- Inner wall of a 180-degree turn, in which 2.381 mm steel balls pass from a loaded track to a return bore.
- Datum: the turn's axis, lying in the flat steel face that closes the turn.
- Ball centres run at radius 2.2 about that axis, midway along the piece.
- The return bore is 2.6 across, centred 2.2 from the axis. The track must meet it without a step.
- It sits in a half-round plastic pocket of radius 1.5 and height 4; the steel face shuts it in.
- Load: only the light push of the ball train. Balls pass at up to 1 m/s.
- Oil, to 60 °C.
- Nobody should have to sort it top from bottom at assembly.
- 400,000 a year.

Hundreds of thousands of tiny curved tracks point to a multi-cavity mould, and acetal runs quietly against steel balls.

The shape is half a spool. Its track has a 1.3 radius, the same as the return bore's, centred 2.2 from the axis. The waist is therefore 0.9 in radius and meets the bore's wall flush. With its flat back on the parting face, nothing is undercut.

The outside is 1.45 in radius and 3.9 high, which gives 0.05 of room all round in the pocket. The track lies at mid-height, so the piece works either way up.

Every other face is either track or seat, so the gate needs a place of its own: a notch 1.6 wide and 0.5 deep across one end. A broken gate stub stays below that end and can't tilt the guide.

CAD program (FreeCAD, mm):

```python
"""Return guide. Half a spool, which is the inner wall of a turn; its track starts flush with the return bore."""

import FreeCAD as App
import Part
from FreeCAD import Vector

TURN_R, BORE_D = 2.2, 2.6  # turns and return bores
SEAT_R, SEAT_H, GUIDE_FIT = 1.5, 4, 0.05  # the return guide's seat
GATE_NOTCH_W, GATE_NOTCH_DEPTH = 1.6, 0.5  # in one end of the guide: keeps the gate's stub off the seat
GATE_Z = GUIDE_FIT - SEAT_H / 2 + GATE_NOTCH_DEPTH

r, z = SEAT_R - GUIDE_FIT, SEAT_H / 2 - GUIDE_FIT
section = Part.Face(Part.makePolygon([
    Vector(0, 0, -z), Vector(r, 0, -z), Vector(r, 0, z), Vector(0, 0, z), Vector(0, 0, -z),
]))
bore = Part.Face(Part.Wire(Part.makeCircle(BORE_D / 2, Vector(TURN_R, 0, 0), Vector(0, -1, 0))))
profile = section.cut(bore).Faces[0]
guide = profile.revolve(Vector(0, 0, 0), Vector(0, 0, -1), 180)

notch = Part.makeBox(
    GATE_NOTCH_W, SEAT_R, GATE_NOTCH_DEPTH,
    Vector(-GATE_NOTCH_W / 2, -SEAT_R, GATE_Z - GATE_NOTCH_DEPTH),
)
guide = guide.cut(notch).removeSplitter()

result = guide
Part.show(result)
```
